Hoses run along the outside of a robot's cast lower arm in hinged plastic holders. This part joins a holder to the arm and shuts a core opening, 74 by 28 mm, behind it. Measured from the opening's centre along its length, the arm has M6 threads at ±53 mm, and the holder's foot, 34 by 92 mm and 7 mm thick, takes M5 screws 12 mm long at ±40 mm. The hose crosses that row at right angles, 87 mm above the part, and may pull with 100 N along its own length. Spatter and coolant reach it. Each robot has two, so 3,000 are made a year.

The holder's screws at ±40 mm fall just outside the opening, where the casting's edge is too near to tap. A steel plate bridges it: threads for the holder inside, plain holes for the arm's screws outside.

The pull tilts the holder with 100 × 0.087 = 8.7 N m over the long edge of its foot, 17 mm from the screws. That is 8.7 / 0.017 = 510 N, or about 260 N on each M5 screw, which is little. The 6 mm thickness is there for the thread: the screw reaches 5 mm into it, six turns. At 42 by 126 mm the plate overlaps the opening by 7 mm at the sides and leaves 10 mm beyond the M6 holes' centres.

It is laser cut from S235, tapped and zinc plated. Both ends are alike, so it can't be fitted the wrong way round.

The part in CadQuery (millimetres):

```python
"""Hose plate."""

import cadquery as cq

CLEAR = {3: 3.4, 4: 4.5, 5: 5.5, 6: 6.6, 8: 9, 10: 11, 12: 13.5, 16: 18}  # ISO 273
HOSE_PLATE, HOSE_PLATE_T = (42, 126), 6
HOSE_PLATE_HOLES = [(0, -53), (0, 53)]
HOLDER_HOLES = [(0, -40), (0, 40)]

plate = (
    cq.Workplane("XY")
    .rect(*HOSE_PLATE)
    .extrude(HOSE_PLATE_T)
    .edges("|Z")
    .fillet(4)
)

# Bores, pockets and holes.
top = cq.Workplane("XY", origin=(0, 0, HOSE_PLATE_T))
plate = plate.cut(top.pushPoints(HOSE_PLATE_HOLES).circle(CLEAR[6] / 2).extrude(-HOSE_PLATE_T))
plate = plate.cut(top.pushPoints(HOLDER_HOLES).circle(5 / 2).extrude(-HOSE_PLATE_T))

result = plate
```
